Pushing a mould against this hinged paddle starts the wax flow of an embedding station. All positions are from its pivot, a 3 × 60 mm pin running in two bearings 10 mm wide, centred 23.2 mm to each side. The bearings have lips 4.7 mm ahead, from 6.5 mm up, which hold the paddle at rest; the post behind ends its travel 3.9 mm ahead, between 46 and 81 mm down, after a swing of 5°. A return spring pushes forward 29 mm down with 1.9 to 2.6 N, and a switch 66 mm down with 0.8 N. The nozzle is 32 mm ahead, the warm plate 84.5 mm down, and a mould touches about 73 mm down. The push must stay under 3 N. Hot wax drips on it and is wiped off; 150 are needed a year.

Wax has to wipe off and the edges are touched all day, so the paddle is stainless 304, 1.5 mm, laser-cut, bent and polished.

Two ears are bent back outside the bearings. Their inner faces are 57 mm apart, which leaves 0.3 mm of play at each bearing. Their holes are 2.98 mm, reamed in line after bending, so the pin is held tight in the paddle and turns in the bearings. Relief cuts beside the ears keep the bends short.

The plate stands 5.3 mm ahead of the pivot. It runs 8 mm up, to meet the bearings' lips, and 79 mm down, which leaves at least 5.4 mm over the warm plate. At rest it leans 4° forward, with its foot 20 mm behind the nozzle; at the stop this is 27 mm.

At the end of travel a mould has to push with (2.6 × 29 + 0.8 × 66) / 73 = 1.8 N.

The model, in build123d:

```python
"""Paddle. Lies on its face, the pivot over the origin, its foot toward +y."""

import math
from collections import namedtuple
from build123d import *

LOW = (Align.CENTER, Align.CENTER, Align.MIN)
SIDES = (-1, 1)
UP = (0, 0, 1)
LEFT = (-1, 0, 0)
RIGHT = (1, 0, 0)
FORE = (0, -1, 0)
AFT = (0, 1, 0)
Bore = namedtuple("Bore", "at way d depth pitch", defaults=(0,))  # way: into the work; with a pitch it is tapped


def facing(point, way=UP):
    """A place whose z looks that way."""
    return Plane(point, z_dir=way).location


TIGHT = 0.02  # a pressed pin's hole is reamed so much under
PADDLE_W = 60
PADDLE_T = 1.5
PADDLE_DOWN = 79
PADDLE_UP = 8
PADDLE_AHEAD = 5.3
PIVOT_D = 3


def drill(holes):
    """Cuts the holes into the part in hand; a tapped one gets two pitches more of its tap drill."""
    for at, way, d, depth, pitch in holes:
        with Locations(facing(at, way)):
            Cylinder(d / 2, depth, align=LOW, mode=Mode.SUBTRACT)
            if pitch:
                Cylinder(round(d - pitch, 1) / 2, depth + 2 * pitch, align=LOW, mode=Mode.SUBTRACT)


def between(x, y, z, mode=Mode.ADD):
    """A block between three pairs of limits."""
    with Locations((min(x), min(y), min(z))):
        Box(abs(x[1] - x[0]), abs(y[1] - y[0]), abs(z[1] - z[0]), align=Align.MIN, mode=mode)


def folded(width, length, t, legs):
    """A sheet on z = 0 with flanges bent at an inside radius of t. legs: the height on each side that has one, negative if it is bent down."""
    x0, x1, y0, y1 = [sign * (size / 2 - 2 * t * (side in legs)) for side, sign, size in ((LEFT, -1, width), (RIGHT, 1, width), (FORE, -1, length), (AFT, 1, length))]
    runs = {RIGHT: ((x1, y1), y1 - y0), AFT: ((x0, y1), x1 - x0), LEFT: ((x0, y0), y1 - y0), FORE: ((x1, y0), x1 - x0)}
    with BuildPart() as sheet:
        between((x0, x1), (y0, y1), (0, t))
        for side, high in legs.items():
            corner, run = runs[side]
            along, way = Vector(side).cross(Vector(UP)), math.copysign(1, high)
            with BuildSketch(Plane((*corner, t * (high < 0)), x_dir=side, z_dir=along * way)):
                with BuildLine():
                    RadiusArc((0, 0), (2 * t, 2 * t), -2 * t)
                    Polyline((2 * t, 2 * t), (2 * t, abs(high)), (t, abs(high)), (t, 2 * t))
                    RadiusArc((t, 2 * t), (0, t), t)
                    Line((0, t), (0, 0))
                make_face()
            extrude(amount=run, dir=along)
    return sheet.part


def mirrored(right):
    """A whole outline from its right half."""
    return [*right, *[(-x, y) for x, y in right[::-1]]]


PADDLE_EAR = 3
PADDLE_BORES = [Bore((side * PADDLE_W / 2, 0, PADDLE_AHEAD + PADDLE_T), (-side, 0, 0), PIVOT_D - TIGHT, PADDLE_T) for side in SIDES]

half, neck, pivot = PADDLE_W / 2, PADDLE_W / 2 - 2 * PADDLE_T, PADDLE_AHEAD + PADDLE_T
with BuildPart() as paddle:
    add(folded(PADDLE_W, 2 * PADDLE_EAR, PADDLE_T, dict.fromkeys((LEFT, RIGHT), pivot + PADDLE_EAR)))
    fillet(paddle.edges().group_by(Axis.Z)[-1].filter_by(Axis.X), PADDLE_EAR - 0.5)
    with BuildSketch() as plate:
        relief, inner = PADDLE_EAR + PADDLE_T, neck - PADDLE_T / 2
        Polygon(*mirrored([(inner, -PADDLE_UP), (inner, -PADDLE_EAR), (neck, -PADDLE_EAR), (neck, PADDLE_EAR), (inner, PADDLE_EAR), (inner, relief), (half, relief), (half, PADDLE_DOWN)]), align=None)
        fillet(plate.vertices().group_by(Axis.Y)[-1], 2)
    extrude(amount=PADDLE_T)
    drill(PADDLE_BORES)

result = paddle.part
```
